Design a cover for the wheel of a pool robot. It hides the hub and keeps the rubber belt from creeping off outward. The owner prises it off to change the belt.

Measure from the wheel's outer end face, outward positive. The wheel is a drum, 144 mm inside at its mouth. Its web lies from -20.8 to -17.8 mm and has six windows, 60° apart, that begin at 30 mm radius and leave room for a 10 mm wide finger. A screw head on the axle reaches +2.5 mm. The belt's inner teeth end at -0.6 mm, between 75 and 80.3 mm radius; its edge lies at +9 mm. The belt may push outward with about 5 N.

A flat three-armed trim with three 3 mm pegs goes on the face, at 48 mm radius, each peg 14° anticlockwise of every second window's centre. It hides the face there from 25 to 31 mm radius.

Sun, pool water, no paint. 80,000 a year.

It must come off by hand and go back many times, so it snaps on. Three hooks reach through every second window and grip the web's inner edge with 0.8 mm barbs. They are about 26 mm long and 2 mm thick. Snapping on strains them by 1.5 x 2 x 0.8/26² = 0.4%, which ASA bears repeatedly. The barbs slope at 24°, so a firm pull frees them; I reckon on about 14 N before friction for a straight pull. The belt, though, pushes at one side of the rim and tips the cap about the other, 155 mm away. The hooks stand up to 108, 63 and 63 mm from there, so (4.7 x 108 + 2 x 2.7 x 63)/155 = 5.5 N frees it before friction: enough for the belt's 5 N, with little to spare.

Fingers find nothing to pull: the rim is smooth, ends level with the belt's edge and stands only 2.3 mm inside it. So a gap 10 mm wide goes through rim and skirt, in to 75 mm radius. A screwdriver 1 mm thick enters it over the belt's edge, leaning up to 50° from the axle, reaches 3.5 mm under what is left of the rim, whose underside is at +5.9 mm, and prises the cap off. A gap in the skirt alone would hold the blade within about 25° of the axle, too steep to lift the rim. The gap stands close to a hook's direction, where the least force tips the cap off. With the hooks amid their windows it lies over a tooth of the drum, and the belt's teeth on either side keep more than half their width on the skirt. The windows let the cap turn about 7° either way, though, so one of the belt's teeth may come to stand in the gap and miss the skirt; the others round the wheel still stop the belt.

A skirt, 75.8 to 78 mm in radius, stands across the ends of the belt's teeth and stops the belt. A second ring enters the drum by 3 mm, with 0.6 mm of play all round, and limits how far the cap can shift; the hooks, 0.1 mm off the web's edges, centre it.

The face is 2.3 mm thick and clears the screw head by 2.2 mm. Openings over the hooks let the mould form the barbs without side actions, and the trim hides them. ASA, injection moulded in its colour, stands the sun.

The part in build123d (millimetres):

```python
"""Wheel cap. Z points outward along the axle; the wheel's outer end face, from which the brief measures, lies at z = 188."""

import math
from build123d import *

DRAFT = 0.6
WALL = 2.8
TRACK_OUT = 197
WEB_Z = 167.2
DRUM_END = 188
DRUM_R = 74.6
WINDOW_R = (30, 60)
CAP_R, CAP_Z, CAP_T = 78, 195, 2.3
HOOK_TURN, HOOK_W, BARB = -24, 10, 0.8
STAR_PEG = (48, -10)
PEG_HOLE = 3.4
GAP_R, GAP_W, GAP_TURN = 75, 10, -30  # the gap for a screwdriver, over a tooth of the drum


def polar(radius, angle, x=0, y=0):
    return x + radius * math.cos(math.radians(angle)), y + radius * math.sin(math.radians(angle))


def outline(points):
    """A polygon; a third number rounds that corner."""
    face = Face(Wire.make_polygon([p[:2] for p in points]))
    for x, y, radius in (p for p in points if len(p) > 2 and p[2]):
        face = face.fillet_2d(radius, [face.vertices().sort_by_distance((x, y, 0))[0]])
    return face if face.normal_at().Z > 0 else -face


def oblong(x0, x1, y0, y1, radius=0):
    return outline([(x0, y0, radius), (x1, y0, radius), (x1, y1, radius), (x0, y1, radius)])


def centred(length, width, radius=0, x=0, y=0):
    return oblong(x - length / 2, x + length / 2, y - width / 2, y + width / 2, radius)


def rise(face, z0, z1, draft=DRAFT):
    """The face at z0, extruded to z1 and narrowing by the draft."""
    way = (0, 0, abs(z1 - z0))
    face = face if face.normal_at().Z > 0 else -face
    solid = Solid.extrude_taper(face, way, draft) if draft else Solid.extrude(face, way)
    return (solid if z1 > z0 else solid.mirror(Plane.XY)).moved(Pos(0, 0, z0))


def across(face, y0, y1):
    """A side view (x, z), extruded from y0 to y1."""
    return Solid.extrude(Plane.XZ.offset(-y0) * face, (0, y1 - y0, 0))


def pin(x, y, z0, z1, diameter):
    return Solid.make_cylinder(diameter / 2, abs(z1 - z0), Plane((x, y, min(z0, z1))))


def around(shape, count, start=0):
    return [shape.moved(Rot(0, 0, start + k * 360 / count)) for k in range(count)]


def hook_windows():
    """The openings, under the star, through which the mould forms the cap's barbs."""
    return around(across(outline([(WINDOW_R[0] - 4, WEB_Z - 0.4), (WINDOW_R[0] - BARB, WEB_Z - 0.4), (WINDOW_R[0] + 0.1, WEB_Z), (WINDOW_R[0] + 0.5, CAP_Z + 3), (WINDOW_R[0] - 5, CAP_Z + 3)]), -HOOK_W / 2, HOOK_W / 2), 3, HOOK_TURN)


inside, edge, spigot = CAP_Z - CAP_T, WINDOW_R[0], DRUM_R - WALL - 0.2
hook = outline([(edge + 0.45, inside + 1), (edge + 0.1, WEB_Z), (edge - BARB, WEB_Z - 0.4), (edge - BARB, WEB_Z - 0.9), (edge + 0.6, WEB_Z - 3.5), (edge + 1.8, WEB_Z - 3.5), (edge + 2.7, inside + 1)])
with BuildPart() as cap:
    with BuildSketch(Plane.XZ):
        add(outline([(0, CAP_Z), (CAP_R - 8, CAP_Z, 2), (CAP_R - 5, TRACK_OUT, 2), (CAP_R - 0.2, TRACK_OUT, 2.5), (CAP_R, DRUM_END), (CAP_R - 2.2, DRUM_END), (CAP_R - 2.4, inside + 1.2),
                     (spigot - 0.1, inside + 1.2), (spigot - 0.3, DRUM_END - 3), (spigot - 1.7, DRUM_END - 3), (spigot - 1.9, inside), (0, inside)]))
    revolve(axis=Axis.Z)
    add(around(across(hook, -HOOK_W / 2, HOOK_W / 2) & rise(centred(100, HOOK_W - 0.2), inside + 1, WEB_Z - 4), 3, HOOK_TURN))
    add(hook_windows() + around(pin(*polar(*STAR_PEG), inside, CAP_Z, PEG_HOLE), 3), mode=Mode.SUBTRACT)
    # the gap in rim and skirt through which the cap is prised off
    add(around(rise(oblong(GAP_R, CAP_R + 1, -GAP_W / 2, GAP_W / 2), DRUM_END - 1, TRACK_OUT + 1), 1, GAP_TURN), mode=Mode.SUBTRACT)

result = cap.part
```
